- Runs up and down a tripod's centre tube and links three brace arms, so that the legs open together. Datum: the tube's axis at the height of the arms' rivets.
- Tube: 23 mm outside, anodised aluminium.
- Arms: sheet channels, 14.8 mm wide inside, open below, at 0°, 120° and 240°. Each turns on a 2.5 mm rivet, 14.5 mm from the axis. They swing from 2.5° above level to straight down, and reach 3.95 mm above the rivet when level. Their top web is cut back, and starts 4.5 mm outward of the rivet.
- Each arm pulls outward with 13 N, sometimes one alone. The slider must not jam.
- With the legs open it rests at z = −2.75 on a rubber ring, 31 mm across.
- Folded legs close in to 22 mm from the axis.
- It is pushed by hand, in site dust. 50,000 a year.

An uneven push or pull tries to cock the slider, so its bore guides it over 16.5 mm. Pushed up at one shoulder, 18.5 mm from the axis, it would jam only with friction above 16.5/(2 × 18.5) ≈ 0.45. The bore is 23.3 mm at the top and opens slightly toward the bottom, which also gives the mould its draft. The collar round it is 29.5 mm across, with about 3 mm of wall.

Each arm straddles two cheeks, 14.6 mm over both, which leaves 0.1 mm a side in the channel. The cheeks are 3.7 mm thick, so 13 N on the rivet presses them with under 1 MPa. They hang below a shoulder at z = 4.5, just clear of a level arm's top, and leave the arms free to swing straight down. The shoulders reach 18.5 mm from the axis and pass inside the folded legs.

PA6-GF30 is injection moulded with a straight pull. The 2.6 mm rivet holes run crosswise in three directions, so they are drilled in a jig, which spares the mould three sets of slides.

CAD program (OpenSCAD, mm):

```openscad
// Slider.

$fn = 96;

DRAFT = 0.6;
PIVOT_R = 27;
SPLAY = 22;
GUIDE_D = 23;
LOCK_TOP = 343;
ARM_L = 131;
ARM_W = 16;
ARM_T = 0.6;
ARM_EYE_R = 2.75;
ARM_TILT = 2.5;
RIVET_D = 2.5;
LUG_X = -12.3;
LUG_DOWN = 3.5;
LUG_W = ARM_W - 2 * ARM_T - 0.2;
RIVET_HOLE = RIVET_D + 0.1;
SLIDER_D = 29.5;
SLIDER_END = 4.5;
SLIDER_TOP = 21;
SHOULDER_R = 18.5;
CHEEK_W = 3.7;
eps = 0.01;

// Radius from the tube's axis, and height from the level of the legs' pivots, of the rivet that joins a brace arm to its leg.
function lug_at(splay) =
    let (down = LOCK_TOP + LUG_DOWN)
    [PIVOT_R + down * sin(splay) + LUG_X * cos(splay), -down * cos(splay) + LUG_X * sin(splay)];

SLIDER_R = lug_at(SPLAY)[0] - ARM_L * cos(ARM_TILT);

// A block on z = 0 whose four sides lean inwards by the taper.
module drafted_block(x, y, h, taper) {
    inset = 2 * h * tan(taper);
    linear_extrude(h, scale = [(x - inset) / x, (y - inset) / y])
        square([x, y], center = true);
}

module cheek_profile() {
    rotate([90, 0, 0])
        linear_extrude(2 * LUG_W, center = true)
            polygon(concat(
                [for (a = [180:3.75:360]) [SLIDER_R + ARM_EYE_R * cos(a), ARM_EYE_R * sin(a)]],
                [
                    [SLIDER_R + ARM_EYE_R + 0.1, SLIDER_END + eps],
                    [SLIDER_R - ARM_EYE_R - 0.1, SLIDER_END + eps]
                ]
            ));
}

module cheeks() {
    intersection() {
        for (side = [-1, 1])
            translate([SLIDER_R, side * (LUG_W - CHEEK_W) / 2, SLIDER_END])
                mirror([0, 0, 1])
                    drafted_block(10, CHEEK_W, SLIDER_END + ARM_EYE_R + 1, DRAFT);
        cheek_profile();
    }
}

module slope() {
    rotate([90, 0, 0])
        linear_extrude(2 * LUG_W, center = true)
            polygon([
                [SHOULDER_R, 2 * SLIDER_END],
                [SHOULDER_R, 2 * SLIDER_END + SLIDER_TOP],
                [SHOULDER_R - SLIDER_TOP * tan(40), 2 * SLIDER_END + SLIDER_TOP]
            ]);
}

module pocket() {
    translate([SLIDER_R + 0.5, 0, SLIDER_END - eps])
        drafted_block(2.8, LUG_W - 2 * CHEEK_W - 1, 4 + eps, 2);
}

module lug() {
    difference() {
        translate([SHOULDER_R / 2, 0, SLIDER_END])
            drafted_block(SHOULDER_R, LUG_W, SLIDER_TOP - SLIDER_END, DRAFT);
        slope();
        pocket();
    }
    cheeks();
}

// The drafted collar, with its top edge rounded.
module collar() {
    fillet = 1;
    fillet_z = SLIDER_TOP - fillet;
    fillet_x = SLIDER_D / 2 - (fillet_z - SLIDER_END) * tan(DRAFT) - fillet / cos(DRAFT);
    steps = 24;
    rotate_extrude()
        polygon(concat(
            [[0, SLIDER_END], [SLIDER_D / 2, SLIDER_END]],
            [for (i = [0:steps])
                let (a = DRAFT + (90 - DRAFT) * i / steps)
                [fillet_x + fillet * cos(a), fillet_z + fillet * sin(a)]],
            [[0, SLIDER_TOP]]
        ));
}

module bore_cutter() {
    bore = GUIDE_D / 2 + 0.15;
    rotate_extrude()
        polygon([
            [0, -ARM_EYE_R],
            [bore + 0.3, -ARM_EYE_R],
            [bore, SLIDER_TOP - 3],
            [bore, SLIDER_TOP + eps],
            [0, SLIDER_TOP + eps]
        ]);
}

// A collar with three shoulders, each over two cheeks; z = 0 on the rivets.
module slider_moulding() {
    difference() {
        union() {
            collar();
            for (angle = [0, 120, 240])
                rotate([0, 0, angle]) lug();
        }
        bore_cutter();
    }
}

module rivet() {
    translate([SLIDER_R, 0, 0])
        rotate([90, 0, 0])
            cylinder(h = ARM_W, d = RIVET_HOLE, center = true);
}

difference() {
    slider_moulding();
    for (angle = [0, 120, 240])
        rotate([0, 0, angle]) rivet();
}
```
